Above a robot's forearm, the gripper's air hose and cable hang from a support so that they can swing with the wrist.
- The support stands on a steel foot plate, 44 × 84 × 8 mm, at its centre, and never comes off it. Two M8 screws hold the plate, 29 mm either side of centre along its length; their heads must stay reachable.
- The hose hangs from a bought P-clip for a 22 mm round, 14 mm wide. The clip's middle is 487 mm ahead of the plate's centre, and the round's axis there is level and 102 mm above the plate's top.
- Other grippers need the clip up to 80 mm further forward.
- A fitter may lean on the far end with 200 N, down or sideways, without bending it for good.
- 1,500 a year.

The clip sets the outside at 22 mm, and one bent tube gives both upright and arm without a joint. The upright rises 102 mm to the arm's axis. The arm ends 585 mm forward; the clip at its furthest needs 487 + 80 + 7 = 574.

The wall is 3 mm. A 200 N push at the end puts 200 × 585 = 117,000 N mm into the upright, whose section modulus is 753 mm³. That is 155 MPa, under half the yield of S355. Pushed sideways, the arm bends almost as hard at its root, and the upright twists at 117,000 / 1506 = 78 MPa.

The bend has a centreline radius of 44 mm, twice the diameter, so the tube keeps its round section. The 22 mm tube on the plate leaves 11.5 mm to each 13 mm screw head for the weld. S355 welds readily to the foot.

The model, in build123d:

```python
"""Hose rail."""

from build123d import *

RAIL_D = 22
RAIL_WALL = 3
RAIL_RISE = 102
RAIL_REACH = 585
RAIL_BEND = 44
CUT = Mode.SUBTRACT
SIDE_VIEW = Plane.XZ  # sketches in (x, z); heights on it run toward -Y

with BuildPart() as piece:
    with BuildLine(SIDE_VIEW) as path:
        FilletPolyline((0, 0), (0, RAIL_RISE), (RAIL_REACH, RAIL_RISE), radius=RAIL_BEND)
    with BuildSketch():
        Circle(RAIL_D / 2)
        Circle(RAIL_D / 2 - RAIL_WALL, mode=CUT)
    sweep(path=path.line)

result = piece.part
```
